A small race quadcopter needs the lower half of the clamp that holds its four arms; 1,000 are wanted a year. From the craft's centre, x forward, M2 countersunk screws with 4 mm heads stand at 5 and 16 mm on four lines at 48.1 degrees to the x axis, and a battery lies close below, so nothing may stand proud underneath. Two upright skid plates, 2 mm thick with inner faces at y = ±15.5 mm, hang from this part by slots 1.6 mm high and 8 mm long in their straight part, centred on x = 0. Each skid has horns that rise past the part at 4.8 to 7.6 mm either side of x = 0, and pushes up on landing with its top edge outside them. A battery strap, 10 x 0.8 mm, must stay attached while packs are changed. Each arm carries 3.3 N upward, 72.6 mm from the centre.

The skid slots set the thickness: 1.5 mm laminate enters 1.6 mm with 0.1 mm of play. I rout it from phenolic sheet with the underside up, so that the countersinks are cut in the same setting. They are 0.95 mm deep and bring the heads flush over the battery.

A tongue 8 mm wide on each side reaches y = 19.5, which is 2 mm past the skid's outer face, so its rounded corners lie outside the slot. Round reliefs beside the tongues let the skid seat against the edge at y = 15.5, where a round cutter would otherwise leave a fillet. Beyond the horns, wings run out to y = 17.5 and cover the full thickness of the skids' top edges, so landing loads go straight into the plate.

Two slots of 12.5 x 2 mm at x = ±19 keep the strap threaded. The ends narrow beyond the wings, since only the strap needs material there.

The model, in OpenSCAD:

```openscad
// Bottom plate. Lies with its underside up.

$fn = 96;
eps = 0.01;

ROTOR_X = 48.5;
ROTOR_Y = 54;
M2_CLOSE = 2.1;
SUNK_D = 4;  // DIN 7991 head
PLATE_T = 1.5;
ROUTED_R = 1;  // usual corner radius of a routed outline
RELIEF_D = 1.8;  // corner relief beside a tongue
ARM_HOLES = [5, 16];  // clamping screws, from the centre
TONGUE_W = 8;
TONGUE_Y = 19.5;
TONGUE_R = 1.8;
BOTTOM_X = 24;
WING_X = [9.4, 21];  // the wings lie on the top edges of the skids
STRAP_SLOT = [2, 12.5];
STRAP_SLOT_X = 19;
CAGE_Y = 15.5;
SIDE_T = 2;

function unit(v) = v / norm(v);
function reversed(v) = [for (i = [len(v) - 1 : -1 : 0]) v[i]];

// Points of the arc of radius r that rounds corner c between its neighbours p and n.
function corner_arc(p, c, n, r) =
    let (
        u = unit(p - c),
        v = unit(n - c),
        half = acos(u * v) / 2,
        centre = c + unit(u + v) * r / sin(half),
        start = c + u * r / tan(half) - centre,
        a = atan2(start[1], start[0]),
        sweep = sign(cross(c - p, n - c)) * (180 - 2 * half),
        steps = ceil(abs(sweep) * $fn / 360)
    )
    [for (i = [0 : steps])
        centre + r * [cos(a + sweep * i / steps), sin(a + sweep * i / steps)]];

// A closed face through corners [x, y, radius].
module rounded_outline(corners) {
    count = len(corners);
    xy = [for (c = corners) [c[0], c[1]]];
    polygon([
        for (i = [0 : count - 1])
            each corner_arc(xy[(i + count - 1) % count], xy[i], xy[(i + 1) % count], corners[i][2])
    ]);
}

// Corners of an outline that is symmetric about the x axis.
function both_sides(half) =
    concat([for (c = half) [c[0], -c[1], c[2]]], reversed(half));

function arm_angle(sx, sy) = atan2(sy * ROTOR_Y, sx * ROTOR_X);

// Corners of half an outline that is symmetric about the y axis, from its front quarter.
function both_ends(front) =
    concat([for (c = reversed(front)) [-c[0], c[1], c[2]]], front);

wing_y = CAGE_Y + SIDE_T;
front = [
    [WING_X[0], CAGE_Y, RELIEF_D / 2],
    [WING_X[0], wing_y, ROUTED_R],
    [WING_X[1], wing_y, 2],
    [BOTTOM_X, STRAP_SLOT[1] / 2 + 2, 3],
];

module strap_slot() {
    hull()
        for (sy = [-1, 1])
            translate([0, sy * (STRAP_SLOT[1] - STRAP_SLOT[0]) / 2])
                circle(d = STRAP_SLOT[0]);
}

module plate_outline() {
    difference() {
        union() {
            rounded_outline(both_sides(both_ends(front)));
            // tongues that the skids hang on
            offset(r = TONGUE_R)
                square([TONGUE_W - 2 * TONGUE_R, 2 * (TONGUE_Y - TONGUE_R)], center = true);
        }
        for (sx = [-1, 1], sy = [-1, 1])
            translate([sx * (TONGUE_W + RELIEF_D) / 2, sy * CAGE_Y])
                circle(d = RELIEF_D);
        // the strap stays in these when the pack is changed
        for (sx = [-1, 1])
            translate([sx * STRAP_SLOT_X, 0])
                strap_slot();
    }
}

// Countersunk hole through the plate, with its 90 degree sink at the top.
module sunk_hole() {
    translate([0, 0, -eps])
        cylinder(h = PLATE_T + 2 * eps, d = M2_CLOSE);
    translate([0, 0, PLATE_T - SUNK_D / 2])
        cylinder(h = SUNK_D / 2 + eps, r1 = 0, r2 = SUNK_D / 2 + eps);
}

difference() {
    linear_extrude(height = PLATE_T)
        plate_outline();
    // the heads lie flush over the pack
    for (sx = [-1, 1], sy = [-1, 1], s = ARM_HOLES)
        rotate([0, 0, arm_angle(sx, sy)])
            translate([s, 0, 0])
                sunk_hole();
}
```
